This piece holds a robot arm, 154 kg in all, and its 30 kg load on a pedestal. The pedestal's face is z = 0; angles are seen from above.

- Pedestal: eight M10 with 20 mm washers on Ø300, at 30° and 60° in each quarter; 8 mm dowels there at 168° and 348°.
- Arm's drive, at z = 153: spigot Ø180 × 4, twelve M10 on Ø203 from 15°, entering 21 mm, and an 8 mm dowel at 90°. A seal lies on this face out to Ø239. The housing that turns above it has a zero mark on its rim, at 180° when the joint is at zero.
- Two connectors facing 270°, 163 mm from the axis, at z = 41 and 57 mm apart: bores Ø42, four M3 in a 39.7 square.
- Bottom cover Ø270, 4.2 mm thick with its gasket, on six M4, Ø258, heads 4 mm high.
- Two M6 earth screws inside, on Ø200 at 240° and 300°.

Peak moment is 2200 N m, tilting or turning. IP54; 200 a year.

The base has to spread 2200 N m from a Ø203 screw circle to one of Ø300, and leave room inside for cables. A hollow cone does both. At 200 a year I sand-cast it in A356 round one core, harden it and machine its mating faces, bores and holes.

The cone runs from Ø288 above a Ø320 × 20 foot to Ø240. At that closed neck, with a 9 mm wall, the peak gives 2200 N m / 364 cm³ = 6 N/mm². The wall grows to 13 mm at the foot, because the Ø21 washer seats bite 4.5 mm into the cone and still leave 8.5.

Seven ribs stand 45° apart, between the pedestal screws; the connector pad takes the eighth place. The pad's wall is 16 mm thick. The top is 30 mm thick at the drive's screws, so the M10 threads stay blind.

Underneath, the cover's recess is 8.5 mm deep. Cover, gasket and screw heads need 8.2, so nothing touches the pedestal.

The part in CadQuery (millimetres):

```python
"""Base."""

import math
import cadquery as cq

BASE_H = 153
# the large joint module
LARGE_D = 240
SPIGOT_D = 180
FLANGE_T = 14
RING_T = 30
RING_PCD = 203
RING_M = 10
RING_PITCH = 1.5
RING_SCREW = 65
DOWEL_D = 8
TIGHT = 0.02  # off the holes that hold a dowel or bearing, and on those that slip over a dowel
RING_SCREWS, RING_START, SIX = 12, 15, 6

STOCK = 2  # left on the castings' machined faces
CAST_R = 4  # in the castings' inside corners
TICK_L, TICK_D, TICK_DEPTH = 14, 3.175, 0.3
FOOT_D, FOOT_T, CONE_D, CONE_TOP = 320, 20, 288, 122
BASE_WALL, FOOT_WALL, BASE_TOP_T, BASE_MOUTH = 9, 13, 32, 236
RIB_W, RIB_H, RIB_R, RIB_ANGLES = 9, 50, 157, range(-45, 270, 45)
ANCHOR_PCD, ANCHOR_CLEAR, ANCHOR_SEAT, ANCHOR_ANGLES = 300, 11, 21, (30, 60, 120, 150, 210, 240, 300, 330)  # seats for ISO 7089 washers
FLOOR_DOWEL, FLOOR_DOWEL_ANGLES = 8, (12, 192)
PAD_W, PAD_Y, PAD_LOW, PAD_HIGH, PAD_WALL = 122, -163, 10, 72, 16
CONNECTOR_X, CONNECTOR_Z = 28.5, 41
SOCKET_HOLES = 39.7
SOCKET_BORE = 42
SOCKET_M = 3
COVER_D = 270
COVER_PCD = 258
COVER_RECESS = 8.5
COVER_M = 4
COVER_THREAD = 9
EARTH_PCD, EARTH_ANGLES, EARTH_LAND_D = 200, (240, 300), 214  # on a turned land under the base's top, midway between J1's ring screws
EARTH_Z = BASE_H - BASE_TOP_T + STOCK


def polar(r, angle):
    return r * math.cos(math.radians(angle)), r * math.sin(math.radians(angle))


def circle_of(pcd, angles):
    return [polar(pcd / 2, angle) for angle in angles]


def above(z):
    return cq.Workplane("XY", origin=(0, 0, z))


def below(z):
    """A face that looks down; the patterns on it are mirrored in y."""
    return cq.Workplane(cq.Plane(origin=(0, 0, z), xDir=(1, 0, 0), normal=(0, 0, -1)))


def turned(points):
    """The solid of an outline of (radius, z), revolved about z."""
    return cq.Workplane("XZ").polyline(points).close().revolve(360, (0, 0, 0), (0, 1, 0))


def drafted(width, low, high):
    """The corners of a trapezoid that narrows upwards."""
    lean = (high - low) / math.tan(math.radians(88.5))
    return [(-width / 2, low), (width / 2, low), (width / 2 - lean, high), (lean - width / 2, high)]


def base_body():
    """Foot, cone, ribs and connector pad."""
    body = (
        turned([
            (0, 0),
            (FOOT_D / 2, 0),
            (FOOT_D / 2, FOOT_T),
            (CONE_D / 2, FOOT_T),
            (LARGE_D / 2, CONE_TOP),
            (LARGE_D / 2, BASE_H),
            (0, BASE_H),
        ])
        .edges("%CIRCLE")
        .edges(cq.selectors.RadiusNthSelector(1))
        .fillet(5)
    )

    side = (
        cq.Workplane("XZ")
        .polyline([(CONE_D / 2 - 12, FOOT_T - 1), (RIB_R, FOOT_T - 1), (CONE_D / 2 - 12, RIB_H + 6)])
        .close()
        .extrude(RIB_W, both=True)
    )
    rib = (
        cq.Workplane("YZ")
        .polyline(drafted(RIB_W, FOOT_T - 1, FOOT_T - 1 + RIB_H))
        .close()
        .extrude(RIB_R)
        .intersect(side)
    )
    rib = rib.edges().sort(lambda e: e.Length())[-2:].fillet(3)
    for angle in RIB_ANGLES:
        body = body.union(rib.rotate((0, 0, 0), (0, 0, 1), angle))
    # the seams round the ribs: level lines on the foot, and curves on the cone
    body = body.edges("#Z or (not (%LINE or %CIRCLE))").fillet(2)

    pad_back = CONE_D / 2 - 40
    pad = (
        cq.Workplane("XZ", origin=(0, -pad_back, 0))
        .polyline(drafted(PAD_W + 3, PAD_LOW, PAD_HIGH))
        .close()
        .extrude(-PAD_Y - pad_back)
        .edges("|Y and >Z")
        .fillet(5)
    )
    # the seam between pad and cone
    return (
        body.union(pad)
        .edges(cq.selectors.BoxSelector((-65, -145, FOOT_T + 0.5), (65, -pad_back, PAD_HIGH + 1)))
        .edges("not %LINE")
        .fillet(CAST_R)
    )


def base_room():
    """The cored inside, with a pocket behind the connectors."""
    low, top = FOOT_T, BASE_H - BASE_TOP_T
    core = (
        turned([(0, low), (CONE_D / 2 - FOOT_WALL, low), (LARGE_D / 2 - BASE_WALL, top), (0, top)])
        .edges("%CIRCLE")
        .fillet(CAST_R)
    )
    # cover recess, mouth, earth land and spigot bore with its lead-in
    bores = turned([
        (0, 0),
        (COVER_D / 2 + 1, 0),
        (COVER_D / 2 + 1, COVER_RECESS),
        (BASE_MOUTH / 2, COVER_RECESS),
        (BASE_MOUTH / 2, low + 1),
        (EARTH_LAND_D / 2, low + 1),
        (EARTH_LAND_D / 2, EARTH_Z),
        (SPIGOT_D / 2, EARTH_Z),
        (SPIGOT_D / 2, BASE_H - 1),
        (SPIGOT_D / 2 + 1, BASE_H),
        (0, BASE_H),
    ])
    pocket = (
        cq.Workplane("XZ", origin=(0, -60, CONNECTOR_Z + 1))
        .rect(2 * CONNECTOR_X + SOCKET_BORE + 7, 2 * (CONNECTOR_Z + 1 - low) + 2)
        .extrude(-PAD_Y - PAD_WALL - 60)
        .edges("|Y")
        .fillet(6)
        .faces("<Y")
        .edges()
        .fillet(CAST_R)
    )
    return core.union(bores).union(pocket)


PAD_FACE = cq.Workplane("XZ", origin=(0, PAD_Y, CONNECTOR_Z))
SOCKETS = [(-CONNECTOR_X, 0), (CONNECTOR_X, 0)]
SOCKET_SCREWS = [(x * SOCKET_HOLES / 2, y * SOCKET_HOLES / 2) for x in (-1, 1) for y in (-1, 1)]
BASE_FACE = cq.Workplane(cq.Plane(origin=(0, 0, BASE_H), xDir=(0, 1, 0), normal=(0, 0, 1)))

base = base_body().cut(base_room())

# ring screws and ring dowel
grip = RING_SCREW - (FLANGE_T + RING_T)
base = (
    base.copyWorkplane(BASE_FACE)
    .polarArray(RING_PCD / 2, RING_START, 360, RING_SCREWS)
    .hole(RING_M, grip + 1.5 * RING_PITCH + 0.5)
    .copyWorkplane(BASE_FACE)
    .pushPoints([(RING_PCD / 2, 0)])
    .hole(DOWEL_D - TIGHT, 2 * DOWEL_D)
)

# anchor seats and anchor bolts
base = (
    base.copyWorkplane(above(FOOT_T + 22))
    .pushPoints(circle_of(ANCHOR_PCD, ANCHOR_ANGLES))
    .hole(ANCHOR_SEAT, 22.5)
    .copyWorkplane(above(FOOT_T))
    .pushPoints(circle_of(ANCHOR_PCD, ANCHOR_ANGLES))
    .hole(ANCHOR_CLEAR, FOOT_T)
)

# floor dowels, cover screws and earth screws
base = (
    base.copyWorkplane(below(0))
    .pushPoints(circle_of(ANCHOR_PCD, FLOOR_DOWEL_ANGLES))
    .hole(FLOOR_DOWEL, 12)
    .copyWorkplane(below(COVER_RECESS))
    .polarArray(COVER_PCD / 2, 0, 360, SIX)
    .hole(COVER_M, COVER_THREAD)
    .copyWorkplane(below(EARTH_Z))
    .pushPoints(circle_of(EARTH_PCD, [-angle for angle in EARTH_ANGLES]))
    .hole(6, 12)
)

# connector bores and connector screws
base = (
    base.copyWorkplane(PAD_FACE)
    .pushPoints(SOCKETS)
    .hole(SOCKET_BORE, PAD_WALL + CAST_R)
    .copyWorkplane(PAD_FACE)
    .pushPoints([(x + u, v) for x, _ in SOCKETS for u, v in SOCKET_SCREWS])
    .hole(SOCKET_M, 7.5)
)

# a zero mark that runs in from a seam; with the joint at zero it meets its mate
base = (
    base.copyWorkplane(BASE_FACE)
    .pushPoints([(0, LARGE_D / 2 + TICK_D / 2 - TICK_DEPTH)])
    .hole(TICK_D, TICK_L)
)

result = base
```
